In a robot's elbow this gear takes the drive from a 40-tooth pinion of module 1.5, at a centre distance of 90 mm, and passes it to a splined tube on its own axis (23 teeth, module 1, 25°). From the motor plate's face, the pinion's teeth lie from 16 to 30 mm, two 6807 bearings (35 × 47 × 7) carry the gear from 31 to 38 and from 48 to 55 mm, the tube's spline engages from 34 to 49 mm, and a 6803 bearing (17 × 26 × 5) that steadies a neighbouring gear must sit inside this one from 17 to 22 mm. A separate sleeve begins at 61 mm. Torque is up to 16 N·m at 2,200 rpm, in grease; we can't grind flanks and need 1,000 a year.

The centre distance gives 80 teeth. One piece has to be gear, bearing journal and splined hub at once, so I turn it from tempered 42CrMo4, broach the spline, grind the bearing seats and hob the teeth last, true to those seats. Nitriding follows outside. A quench would move both flanks and spline.

The teeth are 12 mm wide and lie within the pinion's 14. At 16 N·m they carry 267 N. In front of them a 38 mm collar gives the first bearing its shoulder, and both inner rings are pressed on a seat of 35 mm. A circlip groove, 33 mm across, keeps the second ring on.

The back of the bore is opened to 26 mm, 5 mm deep, and the small bearing's outer ring is pressed in there. The spline fills the rest of the bore. The hub ends at 60 mm, 1 mm short of the sleeve.

The model, in CadQuery:

```python
"""B wheel. z runs along its axis, and the motor plate's face lies at z = 100."""

import math
import cadquery as cq


def polar(radius, angle):
    return radius * math.cos(math.radians(angle)), radius * math.sin(math.radians(angle))


class Teeth:
    def __init__(self, module, count, angle=20, backlash=0.06):
        self.module = module
        self.count = count
        self.angle = angle
        self.backlash = backlash  # each tooth is thinned by this

    @property
    def tip(self):
        return self.module * (self.count / 2 + 1)

    @property
    def root(self):
        return self.module * (self.count / 2 - 1.25)

    @property
    def minor(self):
        """The radius that a hub for this spline is bored to."""
        return self.module * (self.count / 2 - 0.5)


LEAD_IN = 0.5
TIGHT = 0.006
WHEEL = Teeth(1.5, 80)
B_SPLINE = Teeth(1, 23, 25, 0)  # a hub's gaps are for the unthinned teeth of its shaft


def half_tooth(teeth, radius):
    """Half the angle, in degrees, that an involute tooth takes at a radius."""
    angle = math.radians(teeth.angle)
    pitch = teeth.module * teeth.count / 2
    there = math.acos(min(1, pitch * math.cos(angle) / radius))
    return math.degrees(math.pi / 2 / teeth.count - teeth.backlash / 2 / pitch + math.tan(angle) - angle - math.tan(there) + there)


def toothed(teeth, start, end):
    """A toothed bar along z. A tooth lies on +x, and runs on a little past the tip."""
    step = 360 / teeth.count
    foot = max(teeth.root, teeth.module * teeth.count / 2 * math.cos(math.radians(teeth.angle)))
    radii = (teeth.root, foot, (foot + teeth.tip) / 2, teeth.tip + 0.1)
    bar = cq.Workplane("XY", origin=(0, 0, start))
    for k in range(teeth.count):
        rising, falling = ([polar(r, step * k + side * half_tooth(teeth, r)) for r in radii] for side in (-1, 1))
        bar = bar.lineTo(*rising[0]) if k else bar.moveTo(*rising[0])
        if foot > teeth.root:
            bar = bar.lineTo(*rising[1])
        bar = bar.threePointArc(rising[2], rising[3]).lineTo(*falling[3]).threePointArc(falling[2], falling[1])
        if foot > teeth.root:
            bar = bar.lineTo(*falling[0])
    return bar.close().extrude(end - start)


B_MESH = (117, 129)
T_HUB = (90, 122)
B_HUB = (117, 160)
B_SPACER = 10  # length of the loose spacer between the inner rings of the two 6807 bearings
B_WHEEL_SEAT = (35 + 2 * TIGHT, 131, 145 + B_SPACER)
B_WHEEL_BORE = (26 - 2 * TIGHT, B_HUB[0], T_HUB[1])
B_WHEEL_GROOVE = (33, B_WHEEL_SEAT[2], B_WHEEL_SEAT[2] + 1.6)

tip, shoulder, seat = WHEEL.tip, 38 / 2, B_WHEEL_SEAT[0] / 2
bore, minor = B_WHEEL_BORE[0] / 2, B_SPLINE.minor

# (radius, level), with a lead-in on each square outside corner that has room for one
profile = [
    (tip - LEAD_IN, B_MESH[0]),
    (tip, B_MESH[0] + LEAD_IN),
    (tip, B_MESH[1] - LEAD_IN),
    (tip - LEAD_IN, B_MESH[1]),
    (shoulder, B_MESH[1]),
    (shoulder, B_WHEEL_SEAT[1] - LEAD_IN),
    (shoulder - LEAD_IN, B_WHEEL_SEAT[1]),
    (seat, B_WHEEL_SEAT[1]),
    (seat, B_HUB[1] - LEAD_IN),
    (seat - LEAD_IN, B_HUB[1]),
    (minor + LEAD_IN, B_HUB[1]),
    (minor, B_HUB[1] - LEAD_IN),
    (minor, T_HUB[1] + LEAD_IN),
    (minor + LEAD_IN, T_HUB[1]),
    (bore, T_HUB[1]),
    (bore, B_HUB[0] + LEAD_IN),
    (bore + LEAD_IN, B_HUB[0]),
]
wheel = cq.Workplane("XZ").polyline(profile).close().revolve(360, (0, 0), (0, 1))

d, start, end = B_WHEEL_GROOVE
groove = cq.Workplane("XY", origin=(0, 0, start)).circle(d / 2 + 4).circle(d / 2).extrude(end - start)
wheel = wheel.cut(groove)

wheel = wheel.cut(toothed(B_SPLINE, *B_HUB))

# Involute gaps along z.
gaps = (
    cq.Workplane("XY", origin=(0, 0, B_MESH[0]))
    .circle(WHEEL.tip + 0.4)
    .extrude(B_MESH[1] - B_MESH[0])
    .cut(toothed(WHEEL, *B_MESH))
)
wheel = wheel.cut(gaps)

result = wheel
```
